A sewing head rides beside a rail. This part reaches out from the upright carriage plate and carries the head from below.

Distances are from the plate's face and from the head's flat underside:

- Three M5 screws come through the plate, 19 mm apart on a level line 5 mm below the underside. They reach out 10 mm.
- Other screw heads on the plate begin 0.75 mm above the underside and 21.75 mm below it.
- The head has four M5 threads, 63 and 121 mm out and 17 mm either side of the middle screw. It must shift 5 mm each way, toward or from the plate.
- A tray under the head shifts with it, and begins 149 mm out at the middle of the shift.
- Load: 35 N at 170 mm and a hand's 30 N at 320 mm, together 15.6 N m at the plate.
- Damp air.

Build rate: 150 a year.

A flat 6061-T6 plate, 10 mm thick and 52 mm wide, does the job without a rib or weld. At the root its section modulus is 52 x 10² / 6 = 867 mm³, so 15.6 N m gives 18 MPa.

The thickness also puts the three M5 threads at mid-height, with 2.5 mm of metal above and below. The load prises on a 5 mm lever: 15.6 / 0.005 = 3.1 kN, or 1.0 kN a screw, well below the clamping force of a tightened M5. The threads are 12 mm deep for the 10 mm that enters.

Four slots, 5.5 mm wide with centres 10 mm apart, give the 5 mm of shift each way. The plate ends at 139 mm, which leaves 10 mm of metal past the outer slots and 10 mm of air before the tray, or 5 mm with the head drawn fully in. The two outer corners are rounded to 6 mm.

Outline and slots are milled flat, and the end is tapped in a jig.

The part in CadQuery (millimetres):

```python
"""Head shelf. The plate's face is x = 0 and the shelf runs out toward -x; the head's underside lies on its top, z = 10."""

import cadquery as cq

BOTH = (-1, 1)
PITCH = {3: 0.5, 4: 0.7, 5: 0.8, 6: 1, 8: 1.25, 10: 1.5}  # ISO coarse threads
CLEAR = {3: 3.4, 4: 4.5, 5: 5.5, 8: 9, 10: 11}  # ISO 273 medium

BLOCK_H = 28
PLATE_T = 12
HEAD_X = -117  # needle line
SHELF_T = 10
SHELF_L = 139
SHELF_PITCH = 19
SHELF_SLOT = 10
SIDE = 26
MOUNT_SPOTS = [(x, s * 17) for x in (-44, 14) for s in BOTH]
SHELF_X = -BLOCK_H - PLATE_T
SHELF_SLOTS = [(HEAD_X + x - SHELF_X, y) for x, y in MOUNT_SPOTS]

# Plate with its outer corners rounded
shelf = (
    cq.Workplane("XY", origin=(-SHELF_L, 0, 0))
    .box(SHELF_L, 2 * SIDE, SHELF_T, centered=(False, True, False))
    .edges("|Z and <X")
    .fillet(6)
)

# Slots for the head's screws
shelf = (
    shelf.faces(">Z")
    .workplane(origin=(0, 0, 0))
    .pushPoints(SHELF_SLOTS)
    .slot2D(SHELF_SLOT + CLEAR[5], CLEAR[5])
    .cutThruAll()
)

# Blind M5 threads in the end face, each with its deeper tap drill
shelf = (
    shelf.faces(">X")
    .workplane(origin=(0, 0, SHELF_T / 2))
    .rarray(SHELF_PITCH, 1, 3, 1)
    .hole(5, 12)
    .rarray(SHELF_PITCH, 1, 3, 1)
    .hole(5 - PITCH[5], 12 + 3 * PITCH[5])
)

result = shelf
```
